In a delivery robot's cargo bay a claw locks the lid, and this housing holds the servo and two sensors beside it. The datum is the claw's pivot, in the middle of its 4 mm thickness. A standard servo, 40.4 × 20 mm with screws at 49.5 × 10 mm, sits coaxially on the right and turns the claw with 2 N m at most. A round sensor, 6.5 × 16 mm, looks at the claw from 0.7 mm away, 15.5 mm ahead of the pivot and 24 mm below; a flat one, 32 × 20 × 8 mm, faces rearward 3.5 mm ahead, 31 mm above and 16 mm to the right. A metal block on the left carries the lock's pull and offers two holes, 48 mm down and 3 mm behind, and 47 mm down and 18 mm ahead. Parcels come within 35 mm ahead, lid parts within 48 mm above; only the lid's striker, a steel plate 60 mm wide and 4 mm thick that the flat sensor watches, hangs lower, to 23 mm straight above the pivot. The bay's wall is 15.5 mm behind at the pivot's height and leans 3° rearward toward its top; 56 mm further down it is 12.6 mm behind. Food steams; 200 a year.

The lock's pull stays in the metal block, so the case only places things and takes the servo's reaction: 2 N m over 49.5 mm is 40 N at its screws. Printed ASA does that without a tool and stands the warmth of food.

An 8 mm wall carries the servo in a 20.5 × 41 mm opening, with pilot holes for tapping screws. From this wall a 10 mm boss reaches toward the claw. The round sensor is glued into its 6.6 mm bore, which has no stop: set 0.3 mm proud of the boss, it is 0.7 mm from the claw. A pillar above the front backs the flat sensor, which is glued on.

The floor is 16 mm thick, because two long screws enter it sideways from the block. The case is open toward the claw, at the rear and at the top, so servo and leads go in easily; the bay's wall closes the rear.

The front wall is 2.5 mm thick, 30 mm ahead of the pivot. A notch at its open edge, 5.8 mm wide, lets the claw swing out. The lower front edge is rounded, so parcels slide past.

The part in CadQuery (millimetres):

```python
"""Latch case. Holds the servo and the two sensors beside the claw.

The origin is the robot's: the claw's pivot lies at (0, 384, 455); +x is left, +y rearward, +z up.
"""

from math import cos, radians, sin, tan
import cadquery as cq

WALL = 3
REAR_Y = 428
RIM_Z = 502
LEAN = 3
FOAM_T = 20
LATCH_AT = (384, 455)
CLAW_T = 4
CLAW_PLAY = 0.3
LATCH_BLOCK = (12, 74, 40)
LATCH_Z = 435
CASE_SCREWS = [(-30, -13), (-30, -34)]
STRIKER_T = 4
SENSOR, SENSOR_GAP, LOCKED_AT = (6.5, 16), 0.7, (-15.5, -24)  # it sees the claw's tail when the claw is home
LID_SENSOR, SHUT_GAP, SHUT_AT = (32, 20, 8), 1.5, (-16, 486)  # it sees the striker while the lid lies on its seal, 3 to 4 mm high; x, z of its coil


def across(x, y=0, z=0):
    """The plane x = const, with y to the right and z up."""
    return cq.Workplane("YZ", origin=(x, y, z))


def transom(inset=0, lean=LEAN, z=RIM_Z):
    """The plane of the rear wall, its normal outward and its origin at height z."""
    a = radians(lean)
    origin = (0, REAR_Y + (z - RIM_Z) * tan(a) - inset * cos(a), z + inset * sin(a))
    return cq.Plane(origin=origin, xDir=(-1, 0, 0), normal=(0, cos(a), -sin(a)))


LATCH_WALL = transom(WALL + FOAM_T, z=LATCH_Z)  # the outer face of the bay's wall; its x runs to the robot's right
LATCH_X = (CLAW_T + LATCH_BLOCK[0]) / 2 + CLAW_PLAY
CASE_HOLES = [LATCH_WALL.toWorldCoords((0, *p)) for p in CASE_SCREWS]
CLAW_ROOM = CLAW_T / 2 + CLAW_PLAY
SERVO_X = -17 - CLAW_ROOM
LID_SENSOR_Y = LATCH_AT[0] - STRIKER_T / 2 - SHUT_GAP
SENSOR_AT = (-CLAW_T / 2 - SENSOR_GAP, LATCH_AT[0] + LOCKED_AT[0], LATCH_AT[1] + LOCKED_AT[1])


def make_lid_sensor():
    """Its coil's face looks rearward; the lead leaves toward -x."""
    length, width, height = LID_SENSOR
    return cq.Workplane("XY").box(length, height, width).translate(
        (SHUT_AT[0] - (length - width) / 2, LID_SENSOR_Y - height / 2, SHUT_AT[1])
    )


y, z = LATCH_AT
front = y - 30

part = (
    cq.Workplane("XY", origin=(-50, front, z - 56))
    .box(50 + CLAW_ROOM, 60, 76, centered=False)
    .edges("|X and <Y and <Z")
    .fillet(6)
    .cut(cq.Workplane(transom(2 * WALL + FOAM_T + CLAW_PLAY)).rect(300, 300).extrude(50))
)
for x0, x1 in ((-47.5, SERVO_X - 8), (SERVO_X, CLAW_ROOM)):
    part = part.cut(
        cq.Workplane("XY", origin=(x0, front + 2.5, z - 40)).box(x1 - x0, 57.5, 60, centered=False)
    )

part = part.union(
    cq.Workplane("XY", origin=(SERVO_X - 4, front, z + 20)).box(
        12,
        LID_SENSOR_Y - CLAW_PLAY - front,
        SHUT_AT[1] + LID_SENSOR[1] / 2 - z - 20,
        centered=(True, False, False),
    )
)
part = part.cut(make_lid_sensor())

sx, sy, sz = SENSOR_AT
part = part.union(across(sx - CLAW_PLAY, sy, sz).circle(5).extrude(-(SENSOR[1] + 1)))
part = part.cut(across(sx, sy, sz).circle((SENSOR[0] + 0.1) / 2).extrude(-25))

part = part.cut(cq.Workplane("XY", origin=(SERVO_X - 4, y, z - 10.1)).box(8, 20.5, 41))  # standard servo
part = part.cut(
    cq.Workplane("XY", origin=(0, front, z - 4)).box(CLAW_T + 3, 10, 30, centered=(True, True, False))
)
part = part.cut(across(SERVO_X, y, z - 10.1).rarray(10, 49.5, 2, 2).circle(2.8 / 2).extrude(-8))
part = part.cut(
    across(LATCH_X + LATCH_BLOCK[0] / 2)
    .pushPoints([(p.y, p.z) for p in CASE_HOLES])
    .circle(3.3 / 2)
    .extrude(-27)
)

result = part
```
